Please do the covering of our survey drone's left wing panel. It gives the wing its outer shape and makes it stiff in twist.

The panel is 1,020 mm long with a constant section: 297 mm chord, 38 mm high, flat underneath for 240 mm from the trailing edge, and a nose radius of 10.8 mm. The frame inside is plywood ribs and spruce stringers, cut to suit your thickness, with an aluminium spar tube in the inner 637.5 mm, and it is complete before the skin goes on from the front.

Measure from the trailing edge and the root. An aileron works between ribs whose facing sides are at 521.5 and 979.5 mm; the fixed wing ends 58.3 mm from the trailing edge there. Underneath, a flush hatch with 4 mm corners covers 71 to 122 mm forward and 715.5 to 760.5 mm out.

Lift on the panel peaks at 105 N. It sits in full sun at up to 40 °C. 60 a year, with little money for tooling.

A moulded skin would need moulds a metre long, too much for 60 a year. Birch aircraft plywood of 0.8 mm is laser-cut flat, then steamed and bent round a form. It expands with warmth as the frame's wood does, and less than its aluminium spar, so sun doesn't make it buckle between the ribs. At 700 kg/m³ it weighs about 0.3 kg.

It is one sheet that runs from the trailing edge underneath, round the nose and back over the top. The only joint is at the trailing edge. That edge stays open until assembly, so the skin springs over the finished frame from the front and is then bonded to it and to itself.

The aileron's bay is cut from both faces, 458 mm long and 58.3 mm deep. The hatch opening has 0.3 mm of gap all round. Paint seals the wood against damp and sun.

CAD program (CadQuery, mm):

```python
"""Port wing skin. x runs forward, with the trailing edge at x = -169; y runs out from the root, and z up from the flat underside."""

import math
import cadquery as cq

WING_TE = -169
WING_FLAT = 240
SPAN = 2300
WING_ARCS = [(330, 6), (55, 14), (10.8, 125), (42, 22), (265, 13), (325, 7), (1180, 6.6)]  # radius, angle: forward, round the nose and aft; the nose is as tight as plywood is rolled
WING_LAND, SKIN_T = 1, 0.8
CENTRE_HALF = 55
TIP_L = 75
PANEL_L = SPAN / 2 - CENTRE_HALF - TIP_L
RIB_T = 3
RIBS = (135, 245, 375, 520, 981)
AILERON_HINGE = (-115, 7.4)
AILERON_CUT = -110.7
AILERON_MID = (RIBS[-2] + RIBS[-1]) / 2
AILERON_ROOM = RIBS[-1] - RIBS[-2] - RIB_T
HATCH = ((-15, 36), (-35, 10))
PUSHROD_L = 32


def span_box(x, y, z):
    return cq.Workplane(origin=(x[0], y[0], z[0])).box(x[1] - x[0], y[1] - y[0], z[1] - z[0], centered=False)


WING_BAY = (AILERON_HINGE[0] + PUSHROD_L, AILERON_MID, 0)


def wing_line(inset):
    """The aerofoil in x and height, from the trailing edge underneath to the trailing edge on top."""
    x, z, heading = WING_TE + WING_FLAT, inset, 0.0
    line = cq.Workplane("XZ").moveTo(WING_TE, inset).lineTo(x, z)
    for k, (radius, angle) in enumerate(WING_ARCS, 1):
        r, turn = radius - inset, math.radians(angle)
        cx, cz = x - r * math.sin(heading), z + r * math.cos(heading)
        middle, end = (
            (cx + r * math.sin(a), cz - r * math.cos(a)) for a in (heading + turn / 2, heading + turn)
        )
        heading += turn
        land = WING_LAND if k < len(WING_ARCS) else (WING_TE - end[0]) / math.cos(heading)
        x, z = end[0] + land * math.cos(heading), end[1] + land * math.sin(heading)
        line = line.threePointArc(middle, end).lineTo(x, z)
    return line


def hatch_plug(gap=0.0):
    (x0, x1), (y0, y1) = HATCH
    return (
        cq.Workplane("XY")
        .center((x0 + x1) / 2, (y0 + y1) / 2)
        .rect(x1 - x0 + 2 * gap, y1 - y0 + 2 * gap)
        .extrude(SKIN_T)
        .edges("|Z")
        .fillet(4 + gap)
    )


outer = wing_line(0).close().extrude(-PANEL_L)
inner = wing_line(SKIN_T).close().extrude(-PANEL_L)

result = (
    outer.cut(inner)
    .cut(span_box((WING_TE, AILERON_CUT), (AILERON_MID - AILERON_ROOM / 2, AILERON_MID + AILERON_ROOM / 2), (0, 40)))
    .cut(hatch_plug(0.3).translate(WING_BAY))
)
```
